- Centres a live antenna rod in an earthed metal sleeve and keeps the two apart electrically. One sits at each end of the sleeve.
- Rod: 5 mm across, smooth, 95 g.
- Sleeve: 10 mm bore, opened to 10.2 mm for the last 12 mm at each end.
- Two bushes, 347 mm apart between centres, hold the rod. At 10 g the outer one takes 6.9 N sideways. Along the rod the pull is 9.3 N.
- It works in vacuum, in sun and shade, and is never taken out again.
- Quantity: 24 a year.

The bush must insulate, so metal is out. Phenolic laminate rod turns cleanly, and 24 a year don't justify a mould.

It is bonded on both faces. The 5.1 mm bore and 10.1 mm outside leave 0.05 mm all round for adhesive at the rod and at the seat. That leaves a 2.5 mm wall between rod and sleeve. The 12 mm length fills the seat when the bush is flush with the sleeve's end, so set it flush with a flat face. The step behind the seat doesn't set the depth: the bush's leading end is 9.1 mm across and enters the 10 mm bore, so the step would stop it only 0.9 mm too deep. The end that goes in first is tapered over 1 mm, so it enters without scraping off the adhesive.

Loads are small. If one bush took the whole 9.3 N pull, its 188 mm² bond on the rod would see 0.05 MPa.

The part in CadQuery (millimetres):

```python
"""Antenna bush."""

import cadquery as cq

LEAD_IN = 0.5
BUSH_L, BUSH_SEAT, GLUE_GAP = 12, 10.2, 0.1
ROD_D = 5

bore, outside = (ROD_D + GLUE_GAP) / 2, (BUSH_SEAT - GLUE_GAP) / 2

# The half section of a turned piece, as (radius, height).
result = (
    cq.Workplane("XZ")
    .polyline([(bore, 0), (outside - LEAD_IN, 0), (outside, 1), (outside, BUSH_L), (bore, BUSH_L)])
    .close()
    .revolve(360, (0, 0, 0), (0, 1, 0))
)
```
